- Links the lower jaw of one fuse to its outgoing cable in a three-pole switch: 630 A continuous, at most 3.5 A/mm².
- Datum: X from the pole's middle, Y up from the unit's lower edge, Z forward from the busbars.
- Base: plastic seats at Z 20 in a bay that starts at Y 7 and leaves at least 29.7 mm on each side of X 0. Two 3.5 mm screws from the front at X ±21, Y 58.5.
- Cable: M12 bolt from behind at X 0, Y 33. The lug lies on the front and needs a flat face to 22 mm above the bolt.
- Jaw: two copper leaves on the front, each held by two 5 mm rivets, at X ±20, Y 69.5 and 84.5. A fuse blade pushes the jaw back with up to 100 N.
- Nothing live may stand above Y 92, where a finger could reach it.
- 60,000 a year.

Jaw and cable lug both sit on the same plane, so a flat bar joins them with no bend. ETP copper, 58 x 4 mm, carries 630 / 232 = 2.7 A/mm². The 13 mm bolt hole sets the width: 45 mm of copper remains beside it, and 630 / 180 = 3.5 A/mm² is the limit. Across a pair of rivet holes it is 3.3.

The bar runs from Y 17 to 92. The upper end stops where a finger could begin to reach, flush with the jaw's edge. The lower end leaves 16 mm below the bolt's axis for the lug to bear on.

The two fixing screws are 25.5 mm above the bolt. Their heads, 6.6 mm wide, start at 22.2 mm and so leave the lug its flat face. They hold the bar down before a cable is fitted.

With the bar bought at its finished width, the die only pierces the holes and crops the length. Silver plating keeps both joints low in resistance.

CAD program (FreeCAD, mm):

```python
"""Terminal."""

import FreeCAD as App
import Part
from FreeCAD import Vector

MID = 138
SIDES = (-1, 1)
COPPER = 4
PAD_Z = 20
TERMINAL_W = 58
JAW_W = 30
SKIRTS = (38, 43)
SET_BACK = 8
LOAD_END = MID - (SKIRTS[0] + SET_BACK)
LOAD_JAW = LOAD_END - JAW_W / 2
RIVET, RIVET_X, RIVET_Y = 5.1, 20, 7.5
BOLT_Y, BOLT_HOLE, TERMINAL_END = MID - 105, 13, 17  # M12 cable lug or bar end, with a flat face to 22 beyond the bolt
FIXING_X, FIXING_Y, FIXING_HOLE = 21, 58.5, 3.8


def hole(x, y, diameter):
    """A cutter through the copper."""
    return Part.makeCylinder(diameter / 2, COPPER + 2, Vector(x, y, PAD_Z - 1))


terminal = Part.makeBox(
    TERMINAL_W, LOAD_END - TERMINAL_END, COPPER, Vector(-TERMINAL_W / 2, TERMINAL_END, PAD_Z)
)
holes = [hole(0, BOLT_Y, BOLT_HOLE)]
holes += [hole(s * FIXING_X, FIXING_Y, FIXING_HOLE) for s in SIDES]
holes += [hole(sx * RIVET_X, LOAD_JAW + sy * RIVET_Y, RIVET) for sx in SIDES for sy in SIDES]

result = terminal.cut(holes)
Part.show(result)
```
